A launcher's upper wheel hangs in a cradle, and this piece is the foot of one side of it. It joins two posts above to two hangers beside it.

Datum: the middle of its top face. The posts are 12.7 mm square and land on the top face 35 mm either side of the datum, leaning outward by 10.7 degrees. The hangers are also 12.7 mm square and upright. They lie against the inner side face, centred 38 mm either side of the datum, with their tops level with the top face. Their axes are 12.7 mm inboard of the posts' feet.

Each post brings up to 170 N, upward or downward. Four are needed a year, for indoor use.

Post and hanger don't share a line, so the load twists the sill: 170 N × 12.7 mm = 2.2 N m at each end. That calls for a closed section. A 12.7 mm square tube with a 1.6 mm wall takes it at 2,160 / (2 × 123 × 1.6) = 5.5 MPa. Its top is as wide as the posts, and its side as tall as a hanger is wide, so there is room for weld on both.

The length follows from the hangers. Their outer faces are 88.7 mm apart, and 90 mm leaves 0.65 mm beyond each. The posts' feet end further in.

Everything is welded on, so there are no holes. The ends are sawn square and stay open, which also lets the air out during welding. The material is 6061, which welds readily.

CAD program (FreeCAD, mm):

```python
"""Cradle sill. It lies along x, with z up; the origin is the tube's centre, 6.35 mm below the brief's datum."""

import FreeCAD as App
import Part
from FreeCAD import Vector

TUBE = 12.7
TUBE_WALL = 1.6
SILL_L = 90


def square_tube(length, w=TUBE, h=TUBE, wall=TUBE_WALL):
    outer = Part.makeBox(length, w, h, Vector(-length / 2, -w / 2, -h / 2))
    inner = Part.makeBox(length, w - 2 * wall, h - 2 * wall, Vector(-length / 2, wall - w / 2, wall - h / 2))
    return outer.cut(inner)


def make_cradle_sill():
    return square_tube(SILL_L)


result = make_cradle_sill()
Part.show(result)
```
